A small shaft that carries the rocking anchor of a clockwork toy's governor.
- It runs in two steel plates, each 0.5 mm thick, whose inner faces are 14 mm apart. The holes are 1.6 mm. Grease is the only lubricant.
- The anchor is 1.2 mm thick with a plain 2 mm hole. It must stay between 0.2 and 1.8 mm from the right plate's inner face, opposite the wheel that drives it, and must not turn or creep on the shaft.
- Motion: up to 10 degrees each way, some 80 times a second, for about 20 seconds a wind.
- The kicks are small, about 0.3 N, but there are many.
- The shaft must not slide out of either plate.
- 10,000 a year.

The anchor's place along the shaft matters most, so a collar sets it. The anchor is pressed on from the right until it stops there, 1.6 mm from the plate, with no gauge needed. The collar is 2.7 mm across and 0.6 long.

Under the anchor the 2 mm body is knurled to 2.05 mm. That bites into the plain hole and holds against the kicks. The knurl tapers off at its outer end, so the anchor starts easily.

Each end is a 1.5 mm pivot, with 0.1 mm of play in its hole. The shoulders behind the pivots are 13.7 mm apart, so the shaft has 0.3 mm of end play and cannot leave either plate. The pivots reach 0.7 mm beyond the plates, and their tips are chamfered to find the holes.

All of it is headed from steel wire: the pivots are extruded, the collar is upset and the knurl is rolled. Nothing has to be turned.

The model, in build123d:

```python
"""Anchor pivot. Origin: on its axis, midway between the plates; +z points to the right plate, whose inner face is at z = 7."""

from build123d import *

ANCHOR_T = 1.2
PLATE_IN = 7
ANCHOR_X = 5.4
FINE_SHAFT_D = 1.5
PIVOT_END = 8.2
KNURL = 0.05
FINE_BODY_D = 2
STOP_RISE = 0.35
STOP_L = 0.6
END_PLAY = 0.15
SHOULDER_X = PLATE_IN - END_PLAY  # where the shaft bears on the plates


def outline(corners):
    """A face from corners (x, y) or (x, y, radius)."""
    with BuildSketch() as sketch:
        Polygon(*[c[:2] for c in corners], align=None)
        for x, y, radius in [c for c in corners if len(c) == 3 and c[2]]:
            fillet(sketch.vertices().sort_by_distance((x, y, 0))[0], radius)
    face = sketch.face()
    return face if face.normal_at().Z > 0 else -face


def shaft_profile(pivot, end, body, middle):
    """A wire with a thinner pivot at each end. Its body bears on the left plate; middle gives the corners from there to the right pivot."""
    r = pivot / 2
    return [(0, -end), (r - 0.2, -end), (r, 0.3 - end), (r, -SHOULDER_X), (body / 2, -SHOULDER_X), *middle, (r, end - 0.3), (r - 0.2, end), (0, end)]


def stop_and_knurl(pivot, body, start, length):
    """A collar for the anchor to stop on, the knurl under the anchor, and the shoulder that bears on the right plate."""
    r, knurl = body / 2, (body + KNURL) / 2
    return [(r, start - STOP_L), (r + STOP_RISE, start - STOP_L), (r + STOP_RISE, start), (knurl, start), (knurl, start + length - 0.2), (r, start + length),
            (r, SHOULDER_X), (pivot / 2, SHOULDER_X)]


ANCHOR_PIVOT = shaft_profile(FINE_SHAFT_D, PIVOT_END, FINE_BODY_D, stop_and_knurl(FINE_SHAFT_D, FINE_BODY_D, ANCHOR_X, ANCHOR_T))

with BuildPart() as pivot:
    revolve(Plane.XZ * outline(ANCHOR_PIVOT), Axis.Z)

result = pivot.part
```
